The steered wheel of a driverless truck is turned through a ring gear of module 3 with 90 teeth, a 20° pressure angle and a 24 mm face. Two equal gears mesh with it, each on a shaft 162 mm from the ring's axis: one is driven by the steering motor, the other turns an angle encoder. Both shafts are 20 mm in diameter with a 6 mm key, a shoulder above and an M8 thread in the end below. The ring sees up to 400 N m, reversing at every steering move. Grease and damp air surround the gears, and 80 are needed a year.

With module 3 and 162 mm between the axes, the tooth numbers must add up to 108, which leaves 18 for this gear. At the ring's 400 N m it carries 80 N m, or 3.0 kN at the 27 mm pitch radius, and roughly 130 MPa of bending at the tooth root.

It is turned from 42CrMo4, broached, hobbed and hardened, because the same few teeth meet at every correction. The bore is ground last, to true it after hardening.

At 26 mm it is 2 mm wider than the ring, so a small error in height doesn't shorten the contact. The teeth are 0.2 mm thinner than nominal for backlash. From keyway to tooth root there are still 10 mm of steel. A 0.5 mm chamfer leads the bore on to the shaft.

The model, in CadQuery:

```python
"""Pinion."""

from math import acos, cos, pi, radians, sin, tan
import cadquery as cq

MODULE = 3
PINION_TEETH = 18
BACKLASH = 0.2
PINION_W = 26
PINION_BORE = 20
KEY_W = 6
KEYWAY_TO = 12.8


def gear_profile(teeth):
    """Involute teeth of 20 degrees, one of them centred on +x."""
    pitch = MODULE * teeth / 2
    base, tip, root = pitch * cos(radians(20)), pitch + MODULE, pitch - 1.25 * MODULE
    middle = (2 * base + tip) / 3

    def flank(r):
        pressure = acos(base / r)
        return (pi * MODULE / 2 - BACKLASH) / (2 * pitch) + tan(radians(20)) - radians(20) - tan(pressure) + pressure

    def at(r, angle):
        return r * cos(angle), r * sin(angle)

    step = 2 * pi / teeth
    profile = cq.Workplane("XY").moveTo(*at(base, -flank(base)))
    for k in range(teeth):
        mid = k * step
        profile = (
            profile
            .threePointArc(at(middle, mid - flank(middle)), at(tip, mid - flank(tip)))
            .lineTo(*at(tip, mid + flank(tip)))
            .threePointArc(at(middle, mid + flank(middle)), at(base, mid + flank(base)))
            .lineTo(*at(root, mid + flank(base)))
            .lineTo(*at(root, mid + step - flank(base)))
            .lineTo(*at(base, mid + step - flank(base)))
        )
    return profile.close()


keyway = cq.Workplane("XY").box(KEYWAY_TO, KEY_W, PINION_W, centered=(False, True, False))

pinion = (
    gear_profile(PINION_TEETH)
    .extrude(PINION_W)
    .faces(">Z")
    .workplane(origin=(0, 0, PINION_W))
    .cskHole(PINION_BORE, PINION_BORE + 1, 90)
    .cut(keyway)
)

result = pinion
```
